A petrol tank hangs from a level 25 mm steel tube that runs along a vehicle's back, held at its front and at its rear. Design the piece that joins tube and tank at one such place. The tank has two straps, 20 mm wide, that run fore and aft 70 mm to either side of the tube's centre; each ends here in a 6.6 mm hole. The tank's top should come within 10 mm of the tube's underside, because the filler neck has a fixed length. Full, with its drip pan, the tank weighs 5 kg, shared by two places; allow three times that for bumps. The tank must unbolt from below. At 20 vehicles, that's 40 pieces a year.

Three times 5 kg is 147 N over four bolts, so 37 N hangs 70 mm out at each end. That asks for 2.6 N m, which a plain flat strip can carry, and a strip also keeps the tank close under the tube.

I laser-cut it from 4 mm S235, 180 × 20 mm, and weld its middle across the tube's underside. The stress beside the weld is about 49 MPa. The tank's top then sits just 4 mm below the tube. The strip is as wide as the tank's straps, with 6.6 mm holes 140 mm apart and 20 mm of metal from each hole's centre to the end. The corners are rounded to 6 mm. The holes lie well clear of the tube, which leaves room above for a nut.

The model, in FreeCAD:

```python
"""Tank bar."""

import FreeCAD as App
import Part
from FreeCAD import Vector

THIN = 4
CLEAR = {4: 4.5, 5: 5.5, 6: 6.6, 8: 9, 10: 11, 12: 13.5}  # ISO 273 clearance holes
SIDES = (1, -1)  # left, right
TANK_BOLTS = (140, 180)
TANK_BAR_W = 20
Z = Vector(0, 0, 1)


def drill(part, d, depth, way, *places):
    """Holes in the part, from each place along the way."""
    return part.cut([Part.makeCylinder(d / 2, depth, Vector(*place), way) for place in places])


width = TANK_BOLTS[0] + 2 * TANK_BAR_W
length = TANK_BAR_W
thickness = THIN
holes = [(side * TANK_BOLTS[0] / 2, 0, 0) for side in SIDES]
d = CLEAR[6]

panel = Part.makeBox(width, length, thickness, Vector(-width / 2, -length / 2, 0))
corners = [e for e in panel.Edges if e.BoundBox.ZLength > thickness / 2]
panel = panel.makeFillet(6, corners)
panel = drill(panel, d, thickness, Z, *holes)

result = panel
Part.show(result)
```
